Two of these, joined back to back, connect a trunk to the inside of a fibre cassette through its rear wall. Each takes one MPO plug to IEC 61754-7.

From the joint plane, on the plug's axis:

- The plug's ridge is 9.54 mm wide over a neck of 8.44, and is held 8.3 mm out. Its sliding sleeve, 12.4 x 7.7 mm, locks whatever holds the ridge, and frees it when pulled back.
- The two plugs meet with their keys on opposite sides.
- The inner half passes a window of 15.1 x 10.1 mm. M2 x 6 screws, 20 mm apart along the long side, go through both halves into 1.2 mm of steel.
- A second adapter sits 16.4 mm away across the short side.

A trunk can be pulled with 50 N. Expect 500 matings, at -10 to 60 °C. We use 16,000 a year.

The plug has to snap in, hold 50 N and come out when its sleeve is pulled. Two sprung arms do this, 0.8 mm thick and 2.6 wide, with hooks 8.7 mm apart. They overlap the ridge by 0.42 mm a side.

Spreading them that far strains the root by 1.5 x 0.8 x 0.42 / 7.5² = 0.9%, which glass-filled PBT can take. At 50 N the direct tension is 50 / 4.2 mm² = 12 MPa. The catches slope at 45 degrees, so the plug frees itself once its sleeve uncovers them.

One mould makes both halves. Turned over, the keyways lie opposite and two pegs meet two sockets, for a shear weld. The bore cores the catches from the joint plane, and two slides form slits in the side walls.

The flange is 2 mm thick, so two leave 2 mm of screw for the wall. Its screw slots are 2.2 mm wide, and each head bears on the full thickness.

CAD program (FreeCAD, mm):

```python
"""MPO adapter half."""

import math

import FreeCAD as App
import Part
from FreeCAD import Vector

SCREW_D = 2
DRAFT = 0.5  # on the mouldings
SOCKET_D = 1.2
PEG_L = 1.2
WELD = 0.2
MPO_W, MPO_H, MPO_L, MPO_FLANGE_W, MPO_FLANGE_T = 14.7, 9.7, 10, 24.5, 2
MPO_SCREWS = 20
MPO_SLOT = 3
MPO_GUIDE, MPO_KEY, MPO_MOUTH, MPO_GUIDE_L, MPO_CATCH = (9.8, 5.1), (2.6, 0.9), (12.6, 7.8), 5, 8.3
ARM_W, ARM_T, ARM_ROOT, HOOK_GAP, ARM_ROOM = 2.6, 0.8, 0.8, 8.7, (12.7, 4.2)
FUNNEL, HOOK_FLANK = 1, 0.5  # the catches slope at 45 degrees: the plug's sleeve locks them, and frees them when it is pulled
SLIT_W, SLIT_END = 0.4, 7.3
MPO_PEGS = [(x, 3.5) for x in (-6, 6)]


def slab(width, height, z):
    """A box about the z axis, between two values of z."""
    return Part.makeBox(width, height, z[1] - z[0], Vector(-width / 2, -height / 2, z[0]))


def rectangle(width, height, y, z):
    """A level rectangular wire, centred on x = 0."""
    corners = [(-1, -1), (1, -1), (1, 1), (-1, 1), (-1, -1)]
    return Part.makePolygon([Vector(i * width / 2, y + j * height / 2, z) for i, j in corners])


def rounded(width, height, radius, z):
    """A level rectangular wire about the z axis, with rounded corners."""
    corners = [
        Part.makeCircle(
            radius,
            Vector(i * (width / 2 - radius), j * (height / 2 - radius), z),
            Vector(0, 0, 1),
            start,
            start + 90,
        )
        for i, j, start in [(1, 1, 0), (-1, 1, 90), (-1, -1, 180), (1, -1, 270)]
    ]
    edges = []
    for corner, following in zip(corners, corners[1:] + corners[:1]):
        side = Part.makeLine(
            corner.valueAt(corner.LastParameter), following.valueAt(following.FirstParameter)
        )
        edges += [corner, side]
    return Part.Wire(edges)


def drafted(width, height, z, y=0, draft=DRAFT):
    """A slab that narrows upward from z[0], or widens if the draft is negative."""
    length = z[1] - z[0]
    inset = 2 * length * math.tan(math.radians(draft))
    return Part.makeLoft(
        [rectangle(width, height, y, z[0]), rectangle(width - inset, height - inset, y, z[1])], True
    )


def peg():
    """A pilot that locates two adapter halves, and a step that shear-welds them"""
    pilot, step = SOCKET_D / 2 - 0.02, SOCKET_D / 2 + WELD
    return Part.makeCylinder(step, PEG_L / 2, Vector(0, 0, -PEG_L / 2)).multiFuse([
        Part.makeCone(pilot, step, WELD, Vector(0, 0, -PEG_L / 2 - WELD)),
        Part.makeCylinder(pilot, PEG_L / 2 - WELD, Vector(0, 0, -PEG_L)),
    ])


def mpo_bores():
    """What is cored from the weld face: the plug's guide up to the catches, the keyway, holes for the pegs"""
    flank = MPO_CATCH - HOOK_FLANK / 2
    inset = 2 * flank * math.tan(math.radians(DRAFT))
    holes = [Part.makeCylinder(SOCKET_D / 2, PEG_L + 2 * WELD, Vector(x, -y, 0)) for x, y in MPO_PEGS]
    return drafted(*MPO_GUIDE, (0, flank)).multiFuse([
        drafted(MPO_GUIDE[0] - inset, MPO_GUIDE[1] - inset, (flank, flank + HOOK_FLANK), draft=45),
        drafted(MPO_KEY[0], 2 * MPO_KEY[1], (0, MPO_GUIDE_L + FUNNEL), MPO_GUIDE[1] / 2),
        *holes,
    ])


def mpo_port():
    """Room for the plug's sleeve, a funnel into the guide, and room for the two arms to spread."""
    bottom = MPO_GUIDE_L + FUNNEL
    length = MPO_L - bottom
    spread = length * math.tan(math.radians(DRAFT))
    mouth = rounded(*MPO_MOUTH, 0.8, bottom)
    rim = rounded(MPO_MOUTH[0] + 2 * spread, MPO_MOUTH[1] + 2 * spread, 0.8 + spread, MPO_L)
    return Part.makeLoft([mouth, rim], True).multiFuse([
        drafted(MPO_GUIDE[0] - 0.1, MPO_GUIDE[1] - 0.1, (MPO_GUIDE_L, bottom), draft=-45),
        drafted(*ARM_ROOM, (ARM_ROOT, MPO_L), draft=-DRAFT),
    ])


inner, tip = MPO_GUIDE[0] / 2, MPO_L - 0.3

flange = slab(MPO_FLANGE_W, MPO_H, (0, MPO_FLANGE_T))
flange = flange.makeChamfer(
    2, [edge for edge in flange.Edges if abs(edge.tangentAt(edge.FirstParameter).z) > 0.9]
)
for side in (-1, 1):
    notch = slab(MPO_FLANGE_W, MPO_SLOT, (0, MPO_FLANGE_T))
    notch.translate(Vector(side * (MPO_FLANGE_W + MPO_SCREWS + MPO_SLOT) / 2, 0, 0))
    # each screw's head bears on the full thickness round its slot
    slot = slab(MPO_FLANGE_W, SCREW_D + 0.2, (0, MPO_FLANGE_T))
    slot.translate(Vector(side * (MPO_FLANGE_W + MPO_SCREWS) / 2, 0, 0))
    slot_end = Part.makeCylinder(SCREW_D / 2 + 0.1, MPO_FLANGE_T, Vector(side * MPO_SCREWS / 2, 0, 0))
    flange = flange.cut(notch).cut(slot.fuse(slot_end))

# two arms with lead-ins; the bore leaves their sloping catches
profile = [(HOOK_GAP / 2, 0), (inner + ARM_T, 0), (inner + ARM_T, tip), (inner + 0.2, tip), (HOOK_GAP / 2, MPO_CATCH + HOOK_FLANK)]
arm = Part.Face(
    Part.makePolygon([Vector(x, -ARM_W, z) for x, z in profile + profile[:1]])
).extrude(Vector(0, 2 * ARM_W, 0))
arms = arm.fuse(arm.mirror(Vector(0, 0, 0), Vector(1, 0, 0))).common(
    drafted(2 * (inner + ARM_T), ARM_W, (0, tip))
)

half = (
    flange.fuse(drafted(MPO_W, MPO_H, (MPO_FLANGE_T, MPO_L)))
    .cut(mpo_port())
    .cut(slab(MPO_W, MPO_SLOT, (tip, MPO_L)))
    .cut(slab(MPO_W - 1.2, ARM_ROOM[1], (tip - 0.3, MPO_L)))
    .fuse(arms)
    .cut(mpo_bores())
)
for x in (-MPO_W / 2, MPO_W / 2):
    for y in (-(MPO_SLOT - SLIT_W) / 2, (MPO_SLOT - SLIT_W) / 2):
        slit = slab(MPO_W - ARM_ROOM[0], SLIT_W, (MPO_FLANGE_T, SLIT_END))
        half = half.cut(slit.translated(Vector(x, y, 0)))
for x, y in MPO_PEGS:
    half = half.fuse(peg().translated(Vector(x, y, 0)))

result = half.removeSplitter()
Part.show(result)
```
